- Screw that closes a slit clamp and so locks the slant of an evaporator's head. A plastic knob is moulded onto its outer end.
- Datum: the middle of the slit; x runs outward along the screw.
- Clamp, aluminium: the far ear is threaded M8 from x −14 to −1.5; the near ear has an 8.5 mm hole from x 1.5 to 14.
- A 16 mm guide rod with a 24 mm washer stands at x 48, its axis 24 mm behind the screw's.
- The hood's wall, at about x 75, has a 14 mm hole.
- Knob: its lobes lie from x 89 to 103. Its hub reaches in to x 79, bored 13 mm, clear of the screw, as far as x 86; from there outward the plastic grips. It must neither turn nor slide inward on the screw.
- Hand torque 2 N·m, which makes 1,250 N of pull. One turn loosens it.
- Wiped with ethanol.
- 2,000 a year.

The spindle carries a hand's torque from outside the hood to the clamp and turns it into pull. It is turned from 12 mm bright bar in free-cutting stainless, which needs no coating against spills.

The long middle keeps the bar's 12 mm. It has 1 mm all round in the hood's hole and passes the rod's washer with 24 − 12 − 6 = 6 mm to spare. Its inner end is the shoulder that presses the near ear: 1,250 N on the ring between 12 and 8.5 mm is 1,250 / 56 = 22 MPa, which aluminium bears.

The M8 thread runs from the tip to x 4, past the slit, so it does not run out as the ears close. It reaches through all 12.5 mm of the far ear.

The outer end is stepped down to 8 mm over 14 mm and knurled, though the program draws it plain. The knurl carries the torque, at 16 × 2,000 / (π × 8³) = 20 MPa in the steel, and the step stops the knob from sliding inward.

The model, in build123d:

```python
"""Clamp spindle. Its axis is z, which is the brief's x; z = 0 is the middle of the slit."""

from build123d import *

KNOB_X = 89
EAR_X = 14
HERE = Location()


def outline(points):
    """A face through points (x, y). Two more numbers: reached by an arc through them. One more: the corner's radius."""
    with BuildSketch() as sketch:
        with BuildLine():
            for a, b in zip(points[-1:] + points, points):
                if len(b) > 3:
                    ThreePointArc(a[:2], b[2:4], b[:2])
                else:
                    Line(a[:2], b[:2])
        make_face()
        for p in points:
            if len(p) % 2:
                fillet(sketch.vertices().sort_by_distance((*p[:2], 0))[0], p[-1])
    return sketch.face()


def turned(points, at=HERE, mode=Mode.ADD):
    """Revolves a section of (radius, height)."""
    add(at * Solid.revolve(Plane.XZ * outline(points), 360, Axis.Z), mode=mode)


def filled(profile):
    """A profile closed to its axis."""
    return [(0, profile[0][1])] * bool(profile[0][0]) + profile + [(0, profile[-1][1])] * bool(profile[-1][0])


SPINDLE_TIP = [(3.2, -EAR_X), (4, 0.8 - EAR_X), (4, EAR_X), (6, EAR_X)]
SPINDLE_TAIL = [(6, KNOB_X - 3), (4.6, KNOB_X - 3), (4, KNOB_X - 2.4), (4, KNOB_X + 10), (3.5, KNOB_X + 11)]

with BuildPart() as p:
    turned(filled(SPINDLE_TIP + SPINDLE_TAIL))

result = p.part
```
